A heated plate in a hinged lid presses on tube caps. Draughts round the caps would cool them, so the space between lid and pan needs a soft wall. Sizes are in mm from the lid's underside, at the middle of the tubes.

- The lid's floor is a sheet 2.66 thick, with an opening of 62 x 99 and corners of radius 5.
- With the lid shut, the pan's flat floor is 8.5 below. It is 67 x 155.
- This part also stops the lid there and carries about 10 N of its weight.
- Tall tubes then lift the lid by a few tenths. The wall must stay closed.
- The heated plate, at 105 C, is 52 x 80, with a tab that reaches 45 from the middle. It moves up and down inside.
- A crosspiece above starts at 13.5.
- It should be replaceable without tools once the lid's floor is out.
- 7,500 a year; ethanol wipes.

Silicone stands 105 C beside the plate and is soft enough to seal and to snap into place. I compression mould it as one ring.

The bore is 54 x 92 at the top and slightly wider below, so the heated plate and its tab pass with 1 mm to spare. The outside is 66 x 103, which lands within the pan's flat floor.

Two edges meet the pan. An outer foot, 1.5 mm thick, ends exactly 8.5 below the lid and carries its weight. Inside it a lip only 0.6 mm thick reaches 0.8 lower. It bends when the lid shuts and follows when tubes lift the lid, so the wall stays closed.

For fastening, a neck fills the opening in the lid's floor and a bead above it overhangs the edge by 0.7 mm all round. The bead tapers toward its top at 9 mm, which helps it through the opening and leaves 4.5 mm to the crosspiece.

CAD program (CadQuery, mm):

```python
"""Skirt. Keeps draughts off the caps. The shut lid rests on its foot, and a thin lip stays on the pan when tall tubes lift the lid."""

import cadquery as cq

PAN_Z = 203.5
LID_Z = 212
FLOOR_T = 2.66
SKIRT, SKIRT_NECK, SKIRT_BORE, SKIRT_LIP = (66, 103), (62, 99), (54, 92), 0.8


def oblong(size, r, inset=0):
    """A round-cornered outline."""
    return (
        cq.Sketch()
        .rect(size[0] - 2 * inset, size[1] - 2 * inset)
        .vertices()
        .fillet(r - inset)
    )


def lofted(*levels):
    """A solid through (z, outline) levels, straight from one to the next."""
    sketches = [sketch.moved(cq.Location((0, 0, z))) for z, sketch in levels]
    return cq.Workplane("XY").placeSketch(*sketches).loft(ruled=True)


low, top = PAN_Z - LID_Z, 9
skirt = lofted((low, oblong(SKIRT, 7, 0.8)), (0, oblong(SKIRT, 7)))
skirt = skirt.cut(lofted((low, oblong(SKIRT, 7, 2.3)), (low + 4, oblong(SKIRT_BORE, 3, -2.5))))
skirt = skirt.union(lofted((low - SKIRT_LIP, oblong(SKIRT_BORE, 3, -1.8)), (low + 4, oblong(SKIRT_BORE, 3, -1.9))))  # the lip
skirt = skirt.union(cq.Workplane("XY").placeSketch(oblong(SKIRT_NECK, 5, 0.05)).extrude(FLOOR_T + 0.1))
skirt = skirt.union(lofted((FLOOR_T + 0.1, oblong(SKIRT_NECK, 5, -0.7)), (FLOOR_T + 0.6, oblong(SKIRT_NECK, 5, -0.7)), (top, oblong(SKIRT_NECK, 5, 1.8))))  # the bead snaps through the lid's floor
skirt = skirt.cut(lofted((low - SKIRT_LIP, oblong(SKIRT_BORE, 3, -1.2)), (0, oblong(SKIRT_BORE, 3, -1)), (top, oblong(SKIRT_BORE, 3))))

result = skirt
```
